- Fixed base of a six-axis robot arm. It carries the turning column and houses that axis's motor. Datum: turning axis, floor at z = 0, x forward.
- Floor: four M12 bolts on a 220 mm square; Ø6 dowels at x = 96.5, y = ±110.
- Reducer: Ø135 ring standing at z = 190, sixteen M6 on Ø122, driven from below.
- Turning part: Ø180 spigot, seal 200 × 8 outside, underside at z = 238.
- Motor: 80 mm square, shaft at x = −99.2, hanging down to z = 9. Its plate meets the base at z = 146, with four M5 at ±26 × ±48.5 from the shaft.
- Drive: 15 mm belt at z = 152 to 167, from the motor to a Ø82 pulley on the turning axis. The pulley hangs from the reducer's shaft; its Ø68 hub reaches up to z = 181.
- Stop pin: Ø25, 39 deep from z = 222, at x = −123; 18 kN sideways at z = 249.
- Peak torque 640 N m turning, 484 tipping; about 1,000 tipping for an instant when the arm's shoulder hits its stop.
- Cable opening behind, at least 100 × 160.
- At most 300 wide, 230 behind the axis. Coolant splash. 300 a year.

The base has to be a closed room with a precise ledge in it. Milled from solid it would start as about 58 kg of aluminium, so I sand-cast it in A356 round one core and machine only the seats.

A round column with walls of about 7 mm carries the tipping moment down to a 264 mm square foot. The motor needs room behind the axis, so a 154 mm wide box with 6 mm walls joins the column there. Both have a degree of draft.

The reducer stands on a ledge 14 mm thick at its screws. A keyhole-shaped hatch in the underside lets the screws, the motor and its plate in from below; the plate hangs from two shelves, 12 mm thick at its screws. The rear opening is 112 × 178 mm.

The stop pin's socket gets a Ø44 boss, which leaves 8 to 9 mm of metal round it. Four pads lift the foot 10 mm, so only they need facing to sit flat.

The part in FreeCAD (millimetres):

```python
"""Pedestal."""

import math
import FreeCAD as App
import Part
from FreeCAD import Vector

FOOT, FOOT_CORNER, FOOT_UNDER, FOOT_TOP, FOOT_PAD, PAD_R = 264, 20, 10, 20, 44, 21.5
COLUMN_R, COLUMN_TOP, COLUMN_WALL = 109, 237, 7
BOX_REAR, BOX_HALF, BOX_TOP, BOX_WALL = -214, 77, 222, 6
J1_SCREW_SEAT = 176
LEDGE_UNDER = 183
J1_SEAT = 190
LEDGE_TOP = 195
J1_CENTRES = 99.2
J1_MOTOR_Z = 138
SPIGOT_D = 180
PLATE_80 = (44, 56, 26, 48.5, 8, 5, 5.8)
PIN_SHANK = (25, 39)
STOP_BOSS = 44
J1_PIN_X = -123
ZERO_KEY = 4  # the gauge key that lies in both zero notches of a joint
PLAY = 0.1  # in the milled pilots of J1
WAVE_SMALL, WAVE_SMALL_CIRCLE, WAVE_SMALL_COUNT = 135, 122, 16
CLEAR = {3: 3.4, 4: 4.5, 5: 5.5, 6: 6.6, 8: 9}
UP = Vector(0, 0, 1)
DOWN = Vector(0, 0, -1)
BACK = Vector(-1, 0, 0)


def slope(angle):
    return math.tan(math.radians(angle))


def level(z):
    """The horizontal plane at a height."""
    return App.Placement(Vector(0, 0, z), App.Rotation())


def rod(at, way, d, length, taper=0):
    """A cylinder from a point along a direction, or a cone that narrows by taper degrees."""
    if taper:
        return Part.makeCone(d / 2, d / 2 - length * slope(taper), length, at, way)
    return Part.makeCylinder(d / 2, length, at, way)


def rounded(plane, x0, x1, y0, y1, radius):
    """A rectangle with round corners on a plane."""
    r, k = radius, radius * (1 - math.sqrt(0.5))
    edges = [
        Part.LineSegment(Vector(x0 + r, y0, 0), Vector(x1 - r, y0, 0)),
        Part.Arc(Vector(x1 - r, y0, 0), Vector(x1 - k, y0 + k, 0), Vector(x1, y0 + r, 0)),
        Part.LineSegment(Vector(x1, y0 + r, 0), Vector(x1, y1 - r, 0)),
        Part.Arc(Vector(x1, y1 - r, 0), Vector(x1 - k, y1 - k, 0), Vector(x1 - r, y1, 0)),
        Part.LineSegment(Vector(x1 - r, y1, 0), Vector(x0 + r, y1, 0)),
        Part.Arc(Vector(x0 + r, y1, 0), Vector(x0 + k, y1 - k, 0), Vector(x0, y1 - r, 0)),
        Part.LineSegment(Vector(x0, y1 - r, 0), Vector(x0, y0 + r, 0)),
        Part.Arc(Vector(x0, y0 + r, 0), Vector(x0 + k, y0 + k, 0), Vector(x0 + r, y0, 0)),
    ]
    return Part.Wire([e.toShape() for e in edges]).transformed(plane.toMatrix())


def drafted(x0, x1, half, z0, z1):
    """A box along x whose sides lean in by a degree."""
    top = half - (z1 - z0) * slope(1)
    points = [Vector(x0, -half, z0), Vector(x0, half, z0), Vector(x0, top, z1), Vector(x0, -top, z1)]
    return Part.Face(Part.makePolygon(points + points[:1])).extrude(Vector(x1 - x0, 0, 0))


def edges_at(shape, z):
    """The edges that lie wholly at a height."""
    return [e for e in shape.Edges if all(abs(v.Z - z) < 1e-3 for v in e.Vertexes)]


def holes(points, way, d, depth, drill=None, sink=None):
    """Tools for like holes: their mouths, the way out of them, diameter and depth; drill and sink are (diameter, depth) of a blind hole's drill and of a counterbore."""
    tools = []
    for p in points:
        tools.append(rod(p, -way, d, depth))
        if sink:
            tools.append(rod(p, -way, *sink))
        if drill:
            r, deep = drill[0] / 2, drill[1]
            tools.append(rod(p, -way, *drill))
            tools.append(Part.makeCone(r, 0, r * slope(20), p - way * deep, -way))
    return tools


def ring(z, d, count):
    """Points on a bolt circle about the column's axis."""
    return [Vector(*polar(d / 2, 360 * k / count), z) for k in range(count)]


def polar(radius, angle):
    return radius * math.cos(math.radians(angle)), radius * math.sin(math.radians(angle))


def bore(at, d, depth, lead=0):
    """Tools for a milled round seat: its mouth's centre, diameter, depth and lead-in."""
    tools = [rod(at, DOWN, d, depth)]
    if lead:
        tools.append(Part.makeCone(d / 2 + lead, d / 2, lead, at, DOWN))
    return tools


def keyhole(z, radius, half, rear, blend, corner):
    """A circle with a rectangle that runs back from it."""
    centre = Vector(-math.sqrt((radius + blend) ** 2 - (half + blend) ** 2), half + blend, 0)
    touch = centre * (radius / (radius + blend))
    towards = centre * (-1 / centre.Length) + Vector(0, -1, 0)
    middle = centre + towards * (blend / towards.Length)
    k = corner * (1 - math.sqrt(0.5))

    def at(x, y):
        return Vector(x, y, z)

    edges = [
        Part.Arc(at(touch.x, -touch.y), at(radius, 0), at(touch.x, touch.y)),
        Part.Arc(at(touch.x, touch.y), at(middle.x, middle.y), at(centre.x, half)),
        Part.LineSegment(at(centre.x, half), at(rear + corner, half)),
        Part.Arc(at(rear + corner, half), at(rear + k, half - k), at(rear, half - corner)),
        Part.LineSegment(at(rear, half - corner), at(rear, corner - half)),
        Part.Arc(at(rear, corner - half), at(rear + k, k - half), at(rear + corner, -half)),
        Part.LineSegment(at(rear + corner, -half), at(centre.x, -half)),
        Part.Arc(at(centre.x, -half), at(middle.x, -middle.y), at(touch.x, -touch.y)),
    ]
    return Part.Wire([e.toShape() for e in edges])


def pedestal_body():
    height = COLUMN_TOP - FOOT_UNDER
    box = drafted(BOX_REAR, -40, BOX_HALF, FOOT_UNDER, BOX_TOP)
    box = box.makeFillet(12, [e for e in edges_at(box, BOX_TOP) if e.BoundBox.XLength > 1])
    column = Part.makeCone(COLUMN_R + height * slope(1), COLUMN_R, height, Vector(0, 0, FOOT_UNDER))
    column = column.rotated(Vector(0, 0, 0), UP, 180)
    body = box.fuse(column).removeSplitter()

    creases = []
    for e in body.Edges:
        p = e.valueAt((e.FirstParameter + e.LastParameter) / 2)
        if abs(math.hypot(p.x, p.y) - COLUMN_R) < 5 and p.x < 0 and FOOT_TOP < p.z < BOX_TOP + 1:
            creases.append(e)
    body = body.makeFillet(8, creases)

    half, lean = FOOT / 2, (FOOT_TOP - FOOT_UNDER) * slope(3)
    foot = Part.makeLoft([
        rounded(level(FOOT_UNDER), -half, half, -half, half, FOOT_CORNER),
        rounded(level(FOOT_TOP), lean - half, half - lean, lean - half, half - lean, FOOT_CORNER - lean),
    ], True, True)
    foot = foot.makeFillet(3, edges_at(foot, FOOT_TOP))
    pads = [rod(Vector(i * ANCHOR, j * ANCHOR, FOOT_UNDER), DOWN, 2 * PAD_R, FOOT_UNDER, taper=3) for i in (-1, 1) for j in (-1, 1)]
    foot = foot.multiFuse(pads).removeSplitter()
    body = body.fuse(foot).removeSplitter()

    cove = rod(Vector(0, 0, FOOT_UNDER + 1), UP, 2 * COLUMN_R + 34, FOOT_TOP - FOOT_UNDER - 1)
    cove = cove.fuse(rod(Vector(0, 0, FOOT_TOP), UP, 2 * COLUMN_R + 8, 40, taper=3)).removeSplitter()
    cove = cove.makeFillet(10, [e for e in edges_at(cove, FOOT_TOP) if e.Curve.Radius < COLUMN_R + 10])
    return body.fuse(cove).removeSplitter()


ANCHOR = (FOOT - FOOT_PAD) / 2
ANCHORS = holes([Vector(i * ANCHOR, j * ANCHOR, FOOT_TOP) for i in (-1, 1) for j in (-1, 1)], UP, 14, FOOT_TOP, sink=(26, 1.5))
FOOT_DOWELS = holes([Vector(ANCHOR - 13.5, j * ANCHOR, 0) for j in (-1, 1)], DOWN, 6, 8, drill=(5.7, 9))
HATCH_R, HATCH_HALF, HATCH_REAR, HATCH_RIM, HATCH_FACE = 68, 58, -154, 13, 7  # hatch in the underside, for the motor and the reducer's screws
HATCH_SPOTS = [(x, j * y) for x, y in ((HATCH_REAR + 8, HATCH_HALF + 7), (-85, HATCH_HALF + 7), polar(HATCH_R + 7, 100), polar(HATCH_R + 7, 35)) for j in (-1, 1)]
HATCH_TAPS = holes([Vector(x, y, HATCH_FACE) for x, y in HATCH_SPOTS], DOWN, 4, 11)
DOOR = (-56, 56, 26, 204)  # opening behind the rear plate
DOOR_WALL = 9
DOOR_SPOTS = [(j * (DOOR[1] + 6), z) for z in (DOOR[2] + 2, (DOOR[2] + DOOR[3]) / 2, DOOR[3] - 2) for j in (-1, 1)]
DOOR_TAPS = holes([Vector(BOX_REAR, y, z) for y, z in DOOR_SPOTS], BACK, 4, DOOR_WALL)
J1_BORES = [*bore(Vector(0, 0, COLUMN_TOP), SPIGOT_D + 20, 9, 0.8),
            *bore(Vector(0, 0, COLUMN_TOP), SPIGOT_D + 14, COLUMN_TOP - LEDGE_TOP),
            *bore(Vector(0, 0, LEDGE_TOP), WAVE_SMALL + PLAY, LEDGE_TOP - J1_SEAT, 0.8),
            *bore(Vector(0, 0, J1_SEAT), 90, J1_SEAT - J1_SCREW_SEAT)]
J1_SEAT_HOLES = holes(ring(J1_SEAT, WAVE_SMALL_CIRCLE, WAVE_SMALL_COUNT), UP, CLEAR[6], J1_SEAT - J1_SCREW_SEAT)
SCREW_RING_R = WAVE_SMALL_CIRCLE / 2 + 6
SHELF_SEAT, SHELF_THICK, SHELF_BOSS = J1_MOTOR_Z + PLATE_80[4], 12, 13
J1_PLATE_SPOTS = [Vector(i * PLATE_80[2] - J1_CENTRES, j * PLATE_80[3], SHELF_SEAT) for i in (-1, 1) for j in (-1, 1)]
J1_PLATE_TAPS = holes(J1_PLATE_SPOTS, DOWN, PLATE_80[5], SHELF_THICK)
EARTH_TAP = holes([Vector(-10, -50, J1_SCREW_SEAT)], DOWN, 4, 8, drill=(3.3, 9.75))
PIN_CLEARING = bore(Vector(J1_PIN_X, 0, COLUMN_TOP), PIN_SHANK[0] + 1.5, COLUMN_TOP - BOX_TOP)
PIN_SOCKET = bore(Vector(J1_PIN_X, 0, BOX_TOP), *PIN_SHANK, 0.5)


def hatch_outline(z, grow=0, inset=0):
    return keyhole(z, HATCH_R + grow - inset, HATCH_HALF + grow - inset, HATCH_REAR - 0.7 * grow + inset, 40 + inset, 9 - inset)


def pedestal_room():
    """Motor bay and rear box."""
    inner = COLUMN_R - COLUMN_WALL
    floor, half = FOOT_UNDER + 8, BOX_HALF - BOX_WALL
    room = drafted(BOX_REAR + DOOR_WALL, -60, half, floor, BOX_TOP - BOX_WALL)
    room = room.cut(rod(Vector(0, 0, LEDGE_UNDER), UP, 2 * (COLUMN_R + 1), 100))
    room = room.fuse(rod(Vector(0, 0, floor), UP, 2 * (inner + 3.5), LEDGE_UNDER - floor, taper=1)).removeSplitter()
    room = room.cut(Part.makeCylinder(SCREW_RING_R, 1, Vector(0, 0, J1_SCREW_SEAT)))
    room = room.cut(Part.makeCone(SCREW_RING_R, SCREW_RING_R + 12, LEDGE_UNDER - J1_SCREW_SEAT - 1, Vector(0, 0, J1_SCREW_SEAT + 1)))
    for j in (-1, 1):
        shelf = [k * (PLATE_80[2] + 10) - J1_CENTRES for k in (-1, 1)] + sorted((j * (PLATE_80[3] - 7.5), j * inner))
        room = room.cut(Part.Face(rounded(level(SHELF_SEAT + 2), *shelf, 5)).extrude(UP * (SHELF_THICK - 2)))
    for p in J1_PLATE_SPOTS:
        room = room.cut(rod(p, UP, SHELF_BOSS, 3))
    room = room.cut(rod(Vector(J1_PIN_X, 0, BOX_TOP), DOWN, STOP_BOSS, PIN_SHANK[1] + BOX_WALL, taper=2))
    return room.removeSplitter()


def hatch_pad():
    """The bottom plate's seat, which stands proud of the pedestal's body."""
    inset = (FOOT_UNDER - HATCH_FACE) * slope(3)
    return Part.makeLoft([hatch_outline(HATCH_FACE, HATCH_RIM, inset), hatch_outline(FOOT_UNDER, HATCH_RIM)], True, True)


def zero_notch():
    """The zero notch in the column's top edge, with a round inner end."""
    start, end, z = COLUMN_R - 0.8, COLUMN_R + 5, COLUMN_TOP - 8
    notch = Part.makeBox(end - start, ZERO_KEY, 8, Vector(start, -ZERO_KEY / 2, z))
    notch = notch.fuse(Part.makeCylinder(ZERO_KEY / 2, 8, Vector(start, 0, z))).removeSplitter()
    return notch.rotated(Vector(0, 0, 0), UP, 135)


part = pedestal_body().fuse(hatch_pad()).removeSplitter()
part = part.cut(pedestal_room())
part = part.cut(Part.Face(hatch_outline(0)).extrude(UP * FOOT_TOP))
door_plane = App.Placement(Vector(BOX_REAR, 0, 0), App.Rotation(Vector(1, 1, 1), 120))
part = part.cut(Part.Face(rounded(door_plane, *DOOR, 10)).extrude(Vector(DOOR_WALL, 0, 0)))
part = part.removeSplitter()
for tool in J1_BORES + PIN_CLEARING + PIN_SOCKET:
    part = part.cut(tool)
for tool in ANCHORS + FOOT_DOWELS + HATCH_TAPS + DOOR_TAPS + J1_SEAT_HOLES + J1_PLATE_TAPS + EARTH_TAP:
    part = part.cut(tool)
part = part.cut(zero_notch())

result = part.removeSplitter()
Part.show(result)
```
